- Fixed pivot pin that joins a lifting boom to its elbow bracket.
- Datum: the middle of the pin. Two bracket cheeks, each 9.53 thick, have inner faces 150 apart and finished holes of 30.2.
- Between them the pin passes through two steel bushes of 30 bore, which lie in roller bearings centred 51 either side of the middle.
- A round cap, 84 across with a central hole of 11, lies on each cheek's outer face and must be drawn against it.
- Up to 27 kN acts at one bearing. The boom swings 61.5°, but the bearings take the motion.
- It goes in from one side. 120 a year.

With 27 kN at one bearing and the cheeks as supports, bending is 27 × 28.8 × 130.8/159.6 = 637 N m. On a 30 pin that is about 241 MPa, under the 305 MPa yield of normalised C45, even if the bushes take no share. Mild steel S235 would yield.

The pin is turned from bar to 29.98, so it slides through the bushes with almost no play. It is 168 long, so that each end lies 0.5 inside its cheek's outer face. Each end is tapped M10, 22 deep, for the screw that draws the cap on. A pin of 169.1, flush with the cheeks, would leave no gap under the caps: if it came out slightly long, or the cheeks slightly thin, the screw would clamp the cap to the pin's end and not to the cheek. The bearings turn on the bushes, so the shank needs no hardening or grease holes. One-millimetre chamfers lead it through the row of bores.

The part in CadQuery (millimetres):

```python
"""Elbow pin."""

import cadquery as cq

T10 = 9.53
CHEEK_T = T10
RUN = 0.04  # on diameter, off a pin that turns; this fixed one has half of it off
PITCH = {4: 0.7, 5: 0.8, 6: 1, 8: 1.25, 10: 1.5, 12: 1.75, 16: 2}
TAP_DRILL = {4: 3.3, 5: 4.2, 6: 5, 8: 6.8, 10: 8.5, 12: 10.2, 16: 14}
PIN_THREAD = (10, 22)
CHEEK_GAP = 150
PIN_D = 30
CAP_ROOM = 0.53  # from each end of the pin to its cheek's outer face, so that the cap is drawn against the cheek


def drill_depth(size, depth):
    return depth + 3 * PITCH[size]


def tapped(size, depth):
    """The room of a blind tapped hole that goes down from z = 0: thread, core and the drill's point."""
    core, deep = TAP_DRILL[size] / 2, drill_depth(size, depth)
    return (
        cq.Workplane("XZ")
        .polyline([(0, 0), (0, -deep - 0.6 * core), (core, -deep), (core, -depth), (size / 2, -depth), (size / 2, 0)])
        .close()
        .revolve(360, (0, 0, 0), (0, 1, 0))
    )


d = PIN_D - RUN / 2
length = CHEEK_GAP + 2 * (CHEEK_T - CAP_ROOM)

hole = tapped(*PIN_THREAD).translate((0, 0, length / 2))
pin = (
    cq.Workplane("XY")
    .cylinder(length, d / 2)
    .edges("%CIRCLE")
    .chamfer(1)
    .cut(hole)
    .cut(hole.rotate((0, 0, 0), (1, 0, 0), 180))
)

result = pin
```
